- The axle of a robot finger's root joint.
- Measured from the middle of the joint along its axis: a fixed bronze bush, reamed to 3.00 mm, reaches 4.0 mm to each side.
- The finger's fork cheeks begin at 4.06 mm on each side and have 2.98 mm holes.
- The holes end in spot faces, 4.2 mm across, at 7.2 mm.
- Nothing may stand out beyond the finger's skin at about 7.9 mm, because the root turns in a notch of the palm only 17 mm wide.
- The finger turns through 85° on the bush. The axle should stay still in the cheeks.
- Worst load is about 190 N across the axis, when the drive stalls with the finger half bent.
- Fitters put it in from one side by hand, and must be able to take it out again for repair.
- Greased, indoors; 4,000 a year.

A plain pressed dowel would carry the load, but it would be hard to get out of a finished finger. I turn a barrel pin from 42CrMo4 bar. It has a flat head at one end, 4 mm across and 0.5 mm high, and an M2 thread in the other for an ultra-low-head screw. Both heads sink into the spot faces and end at 7.7 mm. A smooth head would give a fitter nothing to hold, and the pin, with 0.01 mm of play in the cheeks, could spin with the screw when that is tightened or undone. So the pin's own head has a screwdriver slot right across, 0.6 mm wide and 0.4 mm deep, for a 0.5 x 3 mm blade.

The shank is 2.97 mm. That is a push fit in the cheeks and leaves 0.03 mm of play for grease in the bush. It is 14.4 mm long, the same as the distance between the spot faces, so the screw closes the joint without drawing the cheeks together.

The thread is 4.6 mm deep and hollows the pin where it leaves one cheek. There 3.8 mm² remain, and half the load gives 25 MPa of shear. Bending reaches about 135 MPa near the end of the drilled hole, which this steel bears easily.

The part in CadQuery (millimetres):

```python
"""Knuckle pin."""

import cadquery as cq

PIN = 3
PIN_PLAY = 0.03
PIN_HEAD = 4
PIN_HEAD_HEIGHT = 0.5
KNUCKLE_HALF = 7.7
PIN_TAPPED, PIN_DRILLED = 4.6, 5.8
SLOT_WIDTH, SLOT_DEPTH = 0.6, 0.4


def pin_outline(half):
    r, seat = (PIN - PIN_PLAY) / 2, half - PIN_HEAD_HEIGHT
    tapped, drilled = 2 / 2, 1.6 / 2
    return [
        (0, half), (PIN_HEAD / 2, half), (PIN_HEAD / 2, seat), (r, seat),
        (r, 0.15 - seat), (r - 0.1, -seat), (1.1, -seat), (tapped, 0.1 - seat),
        (tapped, PIN_TAPPED - seat), (drilled, PIN_TAPPED - seat),
        # The blind hole ends in the drill's point
        (drilled, PIN_DRILLED - seat), (0, PIN_DRILLED + 0.6 * drilled - seat),
    ]


half = KNUCKLE_HALF

pin = (
    cq.Workplane("XZ")
    .polyline(pin_outline(half))
    .close()
    .revolve(360, (0, 0), (0, 1))
)

# A screwdriver in this slot holds the pin while its screw is turned
slot = (
    cq.Workplane("XY", origin=(0, 0, half))
    .box(PIN_HEAD + 1, SLOT_WIDTH, 2 * SLOT_DEPTH)
)

result = pin.cut(slot)
```
